This is the fixed foot that a welding robot arm turns on. Datum: mounting face z = 0, waist axis x = y = 0, in mm.

- Pedestal below: four M16 threads on a 300 square, 8 mm dowels at (±124, 170).
- Waist reducer above: output carrier 140 across, its face at z = 135, six M14 threads at radius 50, at 0°, ±40° and opposite. 
- Cable loops need radius 88 to 161 clear above z = 28 (105 to 161 above 19), clockwise from 57° to 180°, and an exit toward +y.
- A turning sheet skirt, radius 213 to 215, hangs down to z = 56.
- A connector plate rests at z = 80 on M5 screws at (±111, 251.5) and (±111, 327.5).
- A 20 mm stop pin stands at (-186, 0).
- The reducer's carrier has a grease-filled bore: a 30 x 1.5 O-ring seals it against the column's face, and old grease drains out sideways, past an M12x1.5 taper plug.
- Screwed on: cable clamps (M6) at radius 128, 40° and radius 165, 54°, both at z = 19; a battery board (four M3) at (-48 ± 37, 122 ± 20), z = 24; an earth lug (M4) at (-34, 284), z = 20; four lifting eyes (M8) at (±195, ±130), z = 25.
- A 6 mm pin at radius 185, 45°, put in from above at z = 60, sets the waist's zero.
- Peak loads: 1.7 kN m tilting, 690 N m about the axis.
- Dust and spatter. 200 a year.

The load wants a stiff column in the middle and the cables want an open ring round it, so the base is a round well with a hollow column. Cast iron suits this: it is stiff, its weight sits low, and sand moulds with one core pay at 200 a year.

The column's wall is 14 mm. Near its top it is about 81 mm in outer and 67 mm in inner radius, so 1.7 kN m gives roughly 8 MPa. The moment then has to spread into the floor, which is 16 mm thick with a 20 mm blend at the column's root. Under the M14 heads 20 mm of iron remain.

Four lugs, 25 mm thick, take the pedestal bolts. Their pads stand 2 mm proud, so the floor between them stays as cast. The cable outlet is a trough 52 mm high, which passes 4 mm under the skirt and rises outside it into a box for the connector plate. A thick post carries the stop pin in a 42 mm deep hole.

The model, in FreeCAD:

```python
"""Base."""

import math
import FreeCAD as App
import Part
from FreeCAD import Vector

PX = Vector(1, 0, 0)
PZ = Vector(0, 0, 1)
NZ = Vector(0, 0, -1)
ORIGIN = Vector(0, 0, 0)
DRAFT = 1.5
STOCK = 3  # on cast faces that are machined
LEAD = 0.5  # lead-in chamfer
EDGE_BREAK, BREAK_TIP = 0.5, 1  # chamfer on cut edges that a hand meets, and how far beside the edge the mill's point runs
BLEND = 6  # inside corners of castings
PITCH = {3: 0.5, 4: 0.7, 5: 0.8, 6: 1, 8: 1.25}
CLEAR = {14: 15.5, 16: 17.5}
GROOVE_DEPTH = 1.15
GROOVE_W = 2.1


def facing(point, up):
    """The placement at a point whose normal is up."""
    x_dir = PX if up.x == 0 else PZ
    return App.Placement(Vector(point), App.Rotation(x_dir, up.cross(x_dir), up, "ZXY"))


def spread(centre, up, offsets):
    return [facing(centre, up).multVec(Vector(x, y, 0)) for x, y in offsets]


def polar(r, angle):
    return r * math.cos(math.radians(angle)), r * math.sin(math.radians(angle))


def corners(centre, up, length, width):
    return spread(centre, up, [(a * length / 2, b * width / 2) for a in (-1, 1) for b in (-1, 1)])


def lifted(points, by):
    return [point + Vector(0, 0, by) for point in points]


def drafted(r, height):
    """The radius of a cast form at this height over its parting."""
    return r - abs(height) * math.tan(math.radians(DRAFT))


ZERO_PIN = 6
RV_CARRIER, RV_OUT, RV_CRANKS, RV_OUT_SCREW = 140, 50, 2, 14
RV_GROUP = [(50, -40), (50, 0), (50, 40)]
RV_FACE_RING = 30
HUB_WALL = 20  # under the carrier screws


def carrier_screws(centre, up):
    return spread(centre, up, [polar(r, angle + 360 * k / RV_CRANKS) for k in range(RV_CRANKS) for r, angle in RV_GROUP])


TAPER_M, TAPER_PITCH, TAPER_L = 12, 1.5, 10  # DIN 906
HARNESS_TAB, CORE_TAB = 23, 19
BASE_SQUARE, DOWELS = 300, [(-124, 170), (124, 170)]  # one dowel sits in a hole and one in a slot
BASE_R, BASE_H, BASE_WALL, LUG_H, PAD_H = 194, 62, 16, 25, 2
BASE_FLOOR, COLUMN_ROOT = PAD_H + BASE_WALL, 20  # the well's floor and the blend at the column's root carry the arm's tilting moment
WELL_SEAT = BASE_FLOOR + 6  # of the board
LUG = [(130, 110, 20), (194, 127, 17), (160, 165, 24), (125, 170, 16)]
EYE_X, EYE_Y = 195, 130
WAIST_SEAT = 185
COLUMN_SEAT = WAIST_SEAT - RV_OUT
COLUMN_R, COLUMN_WALL, COLUMN_H = 84, 16, COLUMN_SEAT + 5
STOP_R = 186
POST_L = 42
POST_W = 60
STOP_PIN_D = 20
RIM_SEAT = BASE_H - 2
POST_HOLE = [Vector(-STOP_R, 0, RIM_SEAT)]
WAIST_ZERO = polar(185, 45)
BASE_ZERO = [Vector(*WAIST_ZERO, RIM_SEAT)]
LOOP_TAPS = [Vector(*polar(105 + HARNESS_TAB, 40), BASE_FLOOR + 1), Vector(*polar(146 + CORE_TAB, 54), BASE_FLOOR + 1)]
OUTLET_R, OUTLET_ANGLE = 81, -67.5  # the waist reducer's grease drain, between the groups of carrier screws
OUTLET_TAP = [Vector(*polar(OUTLET_R, OUTLET_ANGLE), COLUMN_SEAT - HUB_WALL / 2)]
OUTLET_UP = Vector(*polar(1, OUTLET_ANGLE), 0)
TROUGH_W, TROUGH_END, TROUGH_H, BOX_Y, BOX_H = 240, 346, 52, 233, 80
TROUGH_FLOOR, TROUGH_FLOOR_W = 14, 192  # lower than the well's, to clear the plugs and hoses
BOARD_AT = (-48, 122, WELL_SEAT)
BOARD_HOLES = (74, 40)
BOLT_SPOTS = corners((0, 0, LUG_H), PZ, BASE_SQUARE, BASE_SQUARE)
BASE_BOLTS = lifted(BOLT_SPOTS, -LUG_H)
EYE_TAPS = corners((0, 0, LUG_H), PZ, 2 * EYE_X, 2 * EYE_Y)
COLUMN_SPOTS = carrier_screws((0, 0, COLUMN_SEAT - HUB_WALL), NZ)
COLUMN_HOLES = lifted(COLUMN_SPOTS, HUB_WALL)
DRAINS = corners((0, 0, BASE_FLOOR), PZ, 130, 290)
LID_TAPS = corners((0, (BOX_Y + TROUGH_END) / 2, BOX_H), PZ, TROUGH_W - 18, 76)
BOARD_TAPS = corners(BOARD_AT, PZ, *BOARD_HOLES)
EARTH_TAP = [Vector(-34, 284, 20)]


def outline(circles, z=0):
    """A wire of arcs (x, y, radius) and their tangents, anticlockwise; a negative radius is a hollow."""
    pairs = list(zip(circles, circles[1:] + circles[:1]))
    ways = [math.atan2(b[1] - a[1], b[0] - a[0]) + math.asin((a[2] - b[2]) / math.dist(a[:2], b[:2])) for a, b in pairs]

    def rim(c, way):
        return Vector(c[0] + c[2] * math.sin(way), c[1] - c[2] * math.cos(way), z)

    edges = []
    for (a, b), way, onward in zip(pairs, ways, ways[1:] + ways[:1]):
        turn = (onward - way) % math.tau if b[2] > 0 else -((way - onward) % math.tau)
        edges.append(Part.LineSegment(rim(a, way), rim(b, way)).toShape())
        edges.append(Part.Arc(rim(b, way), rim(b, way + turn / 2), rim(b, onward)).toShape())
    return Part.Wire(edges)


def grown(circles, by):
    return [(x, y, r + by) for x, y, r in circles]


def oblong(x0, x1, y0, y1, r):
    return [(x0 + r, y0 + r, r), (x1 - r, y0 + r, r), (x1 - r, y1 - r, r), (x0 + r, y1 - r, r)]


def boss(circles, start, end, edge=0):
    """An outline drawn along Z from start to end with draft, its far edge rounded."""
    if len(circles) == 1:
        x, y, r = circles[0]
        solid = Part.makeCone(r, drafted(r, end - start), abs(end - start), Vector(x, y, start), PZ if end > start else NZ)
    else:
        far = [(x, y, drafted(r, end - start)) for x, y, r in circles]
        solid = Part.makeLoft([outline(circles, start), outline(far, end)], True, True)
    if edge:
        solid = solid.makeFillet(edge, [e for e in solid.Edges if all(abs(v.Z - end) < 1e-3 for v in e.Vertexes)])
    return solid


def turned(outside):
    """A solid of revolution from a list of (diameter, z)."""
    points = [Vector(d / 2, 0, z) for d, z in [(0, outside[0][1]), *outside, (0, outside[-1][1])]]
    return Part.Face(Part.makePolygon(points + points[:1])).revolve(ORIGIN, PZ, 360)


def rod(d, start, end):
    return Part.makeCylinder(d / 2, end - start, Vector(0, 0, start))


def placed(tool, points, up):
    """The tool at each point, with its mouth or floor there."""
    return [tool.transformed(facing(point, up).toMatrix()) for point in points]


def drill(points, up, d, depth):
    return placed(rod(d, -depth - 0.5, 0.5), points, up)


def ream(points, up, d, depth):
    return placed(rod(d, -depth, 0.5), points, up)


def tap(points, up, d, depth, pitch=None):
    pitch = pitch or PITCH[d]
    core = d - pitch
    return placed(turned([(core, -depth - 2 * pitch), (core, -depth), (d, -depth), (d, 0.5)]), points, up)


def spot(points, up, d, rise):
    """Spot face, counterbore or round face."""
    return placed(rod(d, 0, rise + 0.5), points, up)


def seat(points, up, d, rise):
    """Bored H7, with a lead-in."""
    return placed(turned([(d, 0), (d, rise - LEAD), (d + 3 * LEAD, rise + LEAD / 2)]), points, up)


def pocket(points, up, length, width, r, rise):
    if 2 * r < min(length, width):
        circles = oblong(-length / 2, length / 2, -width / 2, width / 2, r)
    else:
        circles = [(r - length / 2, 0, r), (length / 2 - r, 0, r)]
    return placed(Part.Face(outline(circles)).extrude(Vector(0, 0, rise + 0.5)), points, up)


def broken_rim(centre, up, circles):
    """A face's broken edge, round circles (x, y, radius) and along their tangents."""
    depth = BREAK_TIP + EDGE_BREAK
    room = Part.Face(outline(grown(circles, BREAK_TIP + depth + 0.5), -depth)).extrude(Vector(0, 0, depth + 0.5))
    metal = Part.makeLoft([outline(grown(circles, BREAK_TIP), -depth), outline(grown(circles, BREAK_TIP - depth - 0.5), 0.5)], True, True)
    return placed(room.cut(metal), [centre], up)


def ring_recess(centre, up, bore):
    """Room in a face for an O-ring of this bore."""
    return spot([Vector(centre) - up * GROOVE_DEPTH], up, bore + 2 * GROOVE_W, GROOVE_DEPTH)


def blend(a, b, r=BLEND):
    """Two cast forms as one, with a fillet where they meet."""
    both = a.fuse(b).removeSplitter()
    old = Part.Compound(a.Edges + b.Edges)
    meeting = []
    for edge in both.Edges:
        middle = Part.Vertex(edge.valueAt((edge.FirstParameter + edge.LastParameter) / 2))
        if middle.distToShape(old)[0] > 1e-3:
            meeting.append(edge)
    return both.makeFillet(r, meeting)


def fourfold(solid):
    return [solid, solid.mirror(ORIGIN, Vector(0, 1, 0)), solid.mirror(ORIGIN, PX), solid.rotated(ORIGIN, PZ, 180)]


def base_core():
    room = [(0, 0, COLUMN_R - COLUMN_WALL + 2)]
    return boss(room, PAD_H, COLUMN_SEAT - HUB_WALL - 2, 6).fuse(boss(room, PAD_H, -60))


def base_casting():
    """An open well for the cable loop, round the column that carries the waist reducer."""
    drum = boss([(0, 0, BASE_R)], PAD_H, BASE_H, 3)
    lug, foot = boss(LUG, PAD_H, LUG_H + 2, 3), boss(LUG, PAD_H, -STOCK)
    for copy in fourfold(lug):
        drum = blend(drum, copy, BLEND / 2)
    base = drum.multiFuse(fourfold(foot)).removeSplitter()
    base = base.fuse(boss(oblong(-TROUGH_W / 2, TROUGH_W / 2, 120, TROUGH_END, 4), PAD_H, TROUGH_H)).removeSplitter()
    base = base.fuse(boss(oblong(-TROUGH_W / 2, TROUGH_W / 2, BOX_Y - 12, TROUGH_END, 4), PAD_H, BOX_H + STOCK, 1)).removeSplitter()
    half, end = TROUGH_W / 2 - BASE_WALL, TROUGH_END + 30
    well = [(0, 0, BASE_R - BASE_WALL), (half + 10, 152, -10), (half - 10, end - 10, 10), (10 - half, end - 10, 10), (-half - 10, 152, -10)]
    base = base.cut(boss(well, BOX_H + STOCK + 1, BASE_FLOOR, 5))
    base = base.cut(boss(oblong(-TROUGH_FLOOR_W / 2, TROUGH_FLOOR_W / 2, BASE_R, end, 10), BASE_FLOOR + 1, TROUGH_FLOOR, 3))
    base = base.fuse(boss([(0, 0, COLUMN_R)], PAD_H, COLUMN_H + STOCK)).removeSplitter()
    root = [e for e in base.Edges if isinstance(e.Curve, Part.Circle) and e.Curve.Radius < COLUMN_R
            and e.Curve.Center.distanceToPoint(Vector(0, 0, BASE_FLOOR)) < 0.01]
    base = base.makeFillet(COLUMN_ROOT, root)
    base = base.fuse(boss(oblong(-STOP_R - POST_L / 2, -STOP_R + POST_L / 2, -POST_W / 2, POST_W / 2, 18), PAD_H, BASE_H + 1, 3)).removeSplitter()
    pads = [boss([(p.x, p.y, 6)], TROUGH_FLOOR - 1, p.z + 2) for p in BOARD_TAPS + EARTH_TAP]
    pads += [boss([(p.x, p.y, 8)], BASE_FLOOR - 1, p.z + 2) for p in LOOP_TAPS]
    base = base.multiFuse(pads).removeSplitter()
    return base.cut(base_core()).removeSplitter()


LUG_RIMS = [broken_rim(ORIGIN, NZ, [(a * x, b * y, drafted(r, PAD_H)) for x, y, r in LUG][::a * b]) for a in (-1, 1) for b in (-1, 1)]
BASE_CUTS = [
    drill(DRAINS, PZ, 7, BASE_FLOOR - PAD_H),
    pocket(corners(ORIGIN, NZ, 320, 280), NZ, 130, 130, 40, STOCK + 1),
    spot(COLUMN_SPOTS, NZ, 24, 5),
    ream([(*DOWELS[0], 0)], NZ, 8.02, 12),
    pocket([(*DOWELS[1], 12)], NZ, 11, 8.06, 4.03, 12),
    spot([(0, 0, COLUMN_H)], PZ, 2 * COLUMN_R + 4, STOCK),
    seat([(0, 0, COLUMN_SEAT)], PZ, RV_CARRIER, COLUMN_H - COLUMN_SEAT),
    ring_recess((0, 0, COLUMN_SEAT), PZ, RV_FACE_RING),
    drill(COLUMN_HOLES, PZ, CLEAR[RV_OUT_SCREW], HUB_WALL),
    spot([(0, 0, COLUMN_SEAT - 15)], PZ, 18, 15),
    spot(POST_HOLE, PZ, 32, STOCK + 1),
    ream(POST_HOLE, PZ, STOP_PIN_D + 0.03, 42),
    spot(BASE_ZERO, PZ, 18, STOCK),
    ream(BASE_ZERO, PZ, ZERO_PIN, 10),
    spot(BOLT_SPOTS, PZ, 32, STOCK + 1),
    drill(BASE_BOLTS, NZ, CLEAR[16], LUG_H),
    spot(EYE_TAPS, PZ, 22, STOCK),
    tap(EYE_TAPS, PZ, 8, 15),
    pocket([(a * (TROUGH_W - BASE_WALL) / 2, (BOX_Y + TROUGH_END) / 2, BOX_H) for a in (1, -1)], PZ, BASE_WALL + 12, TROUGH_END - BOX_Y + 36, 11, STOCK),
    tap(LID_TAPS, PZ, 5, 10),
    *[spot(points, PZ, 18, STOCK) for points in (BOARD_TAPS, LOOP_TAPS, EARTH_TAP)],
    tap(BOARD_TAPS, PZ, 3, 8),
    tap(EARTH_TAP, PZ, 4, 8),
    tap(LOOP_TAPS, PZ, 6, 11.5),
    *LUG_RIMS,
    drill(OUTLET_TAP, OUTLET_UP, 9, OUTLET_R),
    tap(OUTLET_TAP, OUTLET_UP, TAPER_M, TAPER_L + 3, TAPER_PITCH)]

base = base_casting()
for tools in BASE_CUTS:
    base = base.cut(tools)

result = base.removeSplitter()
Part.show(result)
```
